Neighbouring drive carriers have to touch electrically across their width while one slides past the other. This part makes that contact.

x from the carrier's centreline, y back from its front, z up from its underside:

- The neighbour's flat steel floor lies at z 16.8 and slides along y, both ways. It may come as close as z 16.5.
- The part sits on a steel screen: front face at y 38.1, top face at z 16. Two pips, 2 across, at x ±33.9, z 12.2 can be staked over it.
- Ten slots in the screen's top, 7.6 apart and centred on x 0, run from y 49.8 to 52.6. The outer two are 3.6 wide, the others 5.4.
- The screen's air holes reach up to z 13.7 within x ±30.5 and stay free.
- A contact at least every 10 mm, light enough not to hinder sliding, with no free end to catch.
- Office-clean air. 200,000 a year.

A contact that is rubbed in both directions mustn't offer an edge to either. Each finger is therefore an arch: it starts at the screen's front corner, peaks at z = 17.3 and dips into a slot, where its tip lies below the surface. The neighbour presses the peak down 0.5 mm. That lengthens the arch by about 0.2 mm, and the slot leaves 0.5 mm behind the tip.

I take 301 stainless spring strip, 0.08 mm thick, stamped and bent in a progressive die. Ten fingers 5.4 mm wide stand at 7.6 mm pitch. The tips narrow to 3.2 mm to enter even the outer slots. I estimate 0.8 N per finger, to be tested, along with the set after pressing down to z = 16.5.

One band joins the fingers and stays above z = 13.7, clear of the air holes. Only its two ears reach lower, with 2.1 mm holes for the pips.

The model, in CadQuery:

```python
"""EMI spring."""

import math

import cadquery as cq

HEIGHT = 16.5
SHEET, BEND_R = 0.6, 0.5
CORNER_R = 0.6
REAR_Y = 38
STRIP, STRIP_R, FINGER_R = 0.08, BEND_R + SHEET, 0.3
FINGERS, FINGER_PITCH, FINGER_W, FINGER_ROOT, TIP_W, TIP_Y = 10, 7.6, 5.4, 39.4, 3.2, 49.4
FINGER_X = [(i - (FINGERS - 1) / 2) * FINGER_PITCH for i in range(FINGERS)]
COMB_W = 2 * FINGER_X[-1] + FINGER_W
FINGER_PATH = [(REAR_Y + STRIP / 2, 10), (REAR_Y + STRIP / 2, 15.85), (46, 17.3), (52.1, 15.28)]
PIP_X = 33.9
PIP_Z = 12.2
PIP_HOLE = 2.1
BAND_Z, BAND_EAR = 13.7, 31.3


def formed(path, thickness, radius, width):
    """Sheet bent along a path of (y, z), centred on x = 0."""
    points = [cq.Vector(*p) for p in path]
    runs = [(b - a).normalized() for a, b in zip(points, points[1:])]
    # Length that each bend takes from the straight runs beside it
    bends = [(radius + thickness / 2) * math.tan(a.getAngle(b) / 2) for a, b in zip(runs, runs[1:])]
    setbacks = [0, *bends, 0]

    # Straight lines up one side of the sheet and back down the other
    up, down = [], []
    for i, run in enumerate(runs):
        start = points[i] + run * setbacks[i]
        end = points[i + 1] - run * setbacks[i + 1]
        side = cq.Vector(-run.y, run.x) * (thickness / 2)
        up.append((start + side, end + side))
        down.insert(0, (end - side, start - side))

    profile = cq.Workplane("YZ").moveTo(up[0][0].x, up[0][0].y)
    for i, (start, end) in enumerate(up + down):
        if i == len(runs):
            profile = profile.lineTo(start.x, start.y)
        elif i > 0:
            profile = profile.tangentArcPoint((start.x, start.y), relative=False)
        profile = profile.lineTo(end.x, end.y)
    return profile.close().extrude(width / 2, both=True)


# Each finger is an arch from the shield's corner to a slot, in which its tip lies sunk and slides freely
comb = (
    cq.Workplane("XY")
    .rect(COMB_W, FINGER_ROOT, centered=(True, False))
    .extrude(2 * HEIGHT)
    .pushPoints([(x, 0) for x in FINGER_X])
    .rect(FINGER_W, TIP_Y, centered=(True, False))
    .extrude(2 * HEIGHT)
    .pushPoints([(x, 0) for x in FINGER_X])
    .rect(TIP_W, FINGER_PATH[-1][0], centered=(True, False))
    .extrude(2 * HEIGHT)
    .edges("|Z")
    .filter(lambda e: e.Center().y > REAR_Y)
    .fillet(FINGER_R)
)
spring = formed(FINGER_PATH, STRIP, STRIP_R, COMB_W).intersect(comb)

# The band clears the shield's vents; its ears sit on the pips
rear = cq.Workplane("XZ", origin=(0, REAR_Y, 0))
vents = rear.rect(2 * BAND_EAR, 2 * BAND_Z).extrude(-STRIP).edges("|Y").fillet(CORNER_R)
pips = rear.pushPoints([(-PIP_X, PIP_Z), (PIP_X, PIP_Z)]).circle(PIP_HOLE / 2).extrude(-STRIP)

result = spring.cut(vents).cut(pips)
```
